- Job: carries the pivot support of a bench balance, and houses its linkage and damper.
- Datum: bench z = 0, middle of the plan; x along the beam, y to the front.
- The pivot support has a 28 mm flange at z = 91.5, two 3 mm pegs at y = 10.5 and -11.5, and an M8 bolt down the middle. The bolt's nut seats at z = 60 and is turned from below.
- Stems 8.4 mm thick pass down at x = ±101. Their 29 mm collars must stop at z = 80.2.
- Two 5 mm rods at x = ±62 swing 3.6 degrees each way about z = 122.
- A magnet case screws on from below: four M3 at x = ±68, y = ±33, seat at z = 9.2.
- Moving links need x ±110, y ±20 free below z = 60.
- It also stands on a vertical 12.7 mm rod at the rear.
- Load: 55 N at the middle. Indoors, sometimes damp.
- 10,000 a year; the whole balance may weigh 3 kg.

The brief asks for a light, hollow body with many fixed points, 10,000 times a year. That suits die-cast A380 aluminium, open underneath, with 3 mm walls and sloping sides that leave the die; it is painted against damp.

A pedestal rises to the flange's seat at 91.5 mm. Its two 3.2 mm peg holes are unequally spaced, so the support fits only one way round. Inside, a boss brings the nut's seat down to z = 60, within a spanner's reach.

The roof lies at 74.5 mm. Two small pegs beside each 20 mm stem hole rise to 80.2 mm and stop the collars. The rods pass through slots 10 mm wide, with about 2 mm free on each side.

Four ribs come down to z = 9.2 and are tapped M3 for the magnet case. A rear boss has a 12.9 mm socket, 20 mm deep, for the support rod. Four cast feet, 4 mm high, stand on the bench.

CAD program (CadQuery, mm):

```python
"""Base."""

import cadquery as cq
from math import radians, sin, tan

PIVOT = 122  # the beam's pivot above the bench
ARM = 101
SWING = 3.6
M3 = 3
TAP_DEPTH = 10
FOOT, DECK, WALL, BLEND = 4, 74.5, 3, 0.6  # heights of the lower rim and the roof, the wall, and the radius of the blends
HULL = {FOOT: (296, 74), DECK: (252, 50)}  # height: length, width
PANEL = {FOOT: [(0, 46), (102.5, 40), (112, 33)], 52: [(0, 36.5), (98, 34), (104, 26)]}  # height: a quarter of the plan
PEDESTAL = {FOOT: (55, 95), 87: (33.5, 77.5)}
STEP, STEP_TOP, GATE = (31.5, 43), 91.5, (50, 1.8)
FOOT_AT, FOOT_TURN = (104.4, 36.7), 36
BOSS_Y, BOSS_D, BOSS_TOP = -53, 17.5, 30.5
SOCKET_D, SOCKET_DEPTH = 12.9, 20  # for a 1/2 inch support rod
STEM_HOLE, SLOT = 20, (31, 10)
STOP_Y, STOP_D = 13, 3.6  # pegs that the stems' collars land on
PEGS = (10.5, -11.5)
PEG_HOLE = 3.2
POST_HOLE = 8.2
NUT_SEAT, NUT_BOSS_D = 60, 14.5  # a boss brings the bolt's nut down to where a crowfoot spanner turns it from below
COLLAR_D = 29
COLLAR_Z = -35
COLLAR_CONE = 8
STOP_TOP = PIVOT - ARM * sin(radians(SWING)) + COLLAR_Z - (COLLAR_D / 2 - STOP_Y + STOP_D / 2) * tan(radians(COLLAR_CONE))
ROD_X = 62
CASE_T = 1.2
CASE_Z = 8
CASE_SCREW = (68, 33)
SIDES = (-1, 1)


def both_sides(half):
    """A closed outline from its +x half."""
    return [*half, *[(-x, y) for x, y in reversed(half) if x]]


def base_form(inset):
    """Hull, side panels, pedestal and step: the outside, or with an inset the room in it."""
    blocks = []
    for sizes in (HULL, PANEL, PEDESTAL):
        sections = []
        for z, size in sizes.items():
            section = cq.Workplane("XY", origin=(0, 0, z if z == FOOT else z - inset))
            if sizes is HULL:
                section = section.slot2D(size[0] - 2 * inset, size[1] - 2 * inset)
            elif sizes is PANEL:
                section = section.polyline(both_sides([(x, -y) for x, y in size] + size[::-1])).close()
                if inset:
                    section = section.offset2D(-inset)
            else:
                section = section.rect(size[0] - 2 * inset, size[1] - 2 * inset)
            sections.append(section.val())
        block = cq.Workplane(obj=cq.Solid.makeLoft(sections, True))
        blocks.append(block.edges("not <Z" if sizes is PEDESTAL else ">Z").fillet(1).val())

    # blend the seams where the blocks meet
    block_edges = cq.Compound.makeCompound([edge for block in blocks for edge in block.Edges()])

    def is_seam(edge):
        middle = cq.Vertex.makeVertex(*edge.positionAt(0.5).toTuple())
        return edge.Center().z > FOOT + 1 and middle.distance(block_edges) > 1e-3

    form = cq.Workplane("XY").newObject(blocks).combine()
    form = form.edges().filter(is_seam).fillet(BLEND)

    corner = 1.5
    step = (
        cq.Workplane("XY", origin=(0, 0, max(PEDESTAL) - inset))
        .rect(STEP[0] - 2 * inset - 2 * corner, STEP[1] - 2 * inset - 2 * corner)
        .offset2D(corner)
        .extrude(STEP_TOP - max(PEDESTAL), taper=3)
    )
    return form.union(step).edges(">Z").fillet(BLEND)


def base_room():
    """The inside of the base, with four ribs for the magnet case's screws and a boss for the M8 bolt."""
    ribs = (
        cq.Workplane("XY", origin=(0, 0, DECK))
        .rarray(2 * CASE_SCREW[0], 2 * CASE_SCREW[1] + 20, 2, 2)
        .slot2D(28.8, 8.8, 90)
        .extrude(CASE_Z + CASE_T - DECK, taper=1)
    )
    seat = cq.Vector(0, 0, NUT_SEAT)
    boss = cq.Solid.makeCone(NUT_BOSS_D / 2, NUT_BOSS_D / 2 + 0.6, STEP_TOP - NUT_SEAT, seat)
    core = cq.Solid.makeCone(POST_HOLE / 2 - 0.2, POST_HOLE / 2 - 1.1, STEP_TOP - WALL - NUT_SEAT, seat)
    return base_form(WALL).cut(ribs).cut(boss).union(core)


def base_casting():
    boss = (
        cq.Workplane("XY", origin=(0, BOSS_Y + BOSS_D / 2, FOOT))
        .slot2D(2 * BOSS_D, BOSS_D, 90)
        .extrude(BOSS_TOP - FOOT, taper=1)
    )
    base = (
        base_form(0)
        .union(boss)
        .edges(cq.selectors.NearestToPointSelector((0, BOSS_Y - BOSS_D / 2, BOSS_TOP)))
        .fillet(0.8)
    )

    # the gate's land
    land = (
        cq.Workplane("XY", origin=(0, PEDESTAL[FOOT][1] / 2 - WALL / 2, FOOT))
        .rect(GATE[0], WALL)
        .extrude(GATE[1], taper=1)
    )
    base = base.union(land).cut(base_room())

    foot = cq.Workplane("XY", origin=(0, 0, FOOT)).rect(6, 2.6).extrude(-FOOT, taper=8)
    for i in SIDES:
        for j in SIDES:
            turned = foot.rotate((0, 0, 0), (0, 0, 1), -i * j * FOOT_TURN)
            base = base.union(turned.translate((i * FOOT_AT[0], j * FOOT_AT[1], 0)))

    stop = cq.Solid.makeCone(STOP_D / 2 + 0.6, STOP_D / 2, STOP_TOP - DECK)
    stops = (
        cq.Workplane("XY", origin=(0, 0, DECK))
        .rarray(2 * ARM, 2 * STOP_Y, 2, 2)
        .eachpoint(lambda loc: stop.moved(loc), True)
    )
    openings = (
        cq.Workplane("XY", origin=(0, 0, DECK))
        .pushPoints([(i * ARM, 0) for i in SIDES])
        .circle(STEM_HOLE / 2)
        .pushPoints([(i * ROD_X, 0) for i in SIDES])
        .slot2D(*SLOT)
        .extrude(-WALL, taper=5)
    )
    socket = cq.Solid.makeCone(SOCKET_D / 2 - 0.25, SOCKET_D / 2 - 1, SOCKET_DEPTH, cq.Vector(0, BOSS_Y, FOOT))
    return base.union(stops).cut(openings).cut(socket)


base = (
    base_casting()
    .faces(">Z")
    .workplane(origin=(0, 0, STEP_TOP))
    .hole(POST_HOLE, STEP_TOP - NUT_SEAT)
    .pushPoints([(0, y) for y in PEGS])
    .hole(PEG_HOLE, WALL)
)
socket = cq.Workplane("XY", origin=(0, BOSS_Y, FOOT)).circle(SOCKET_D / 2).extrude(SOCKET_DEPTH)
case_holes = (
    cq.Workplane("XY", origin=(0, 0, CASE_Z + CASE_T))
    .rarray(2 * CASE_SCREW[0], 2 * CASE_SCREW[1], 2, 2)
    .circle(M3 / 2)
    .extrude(TAP_DEPTH)
)

result = base.cut(socket).cut(case_holes)
```
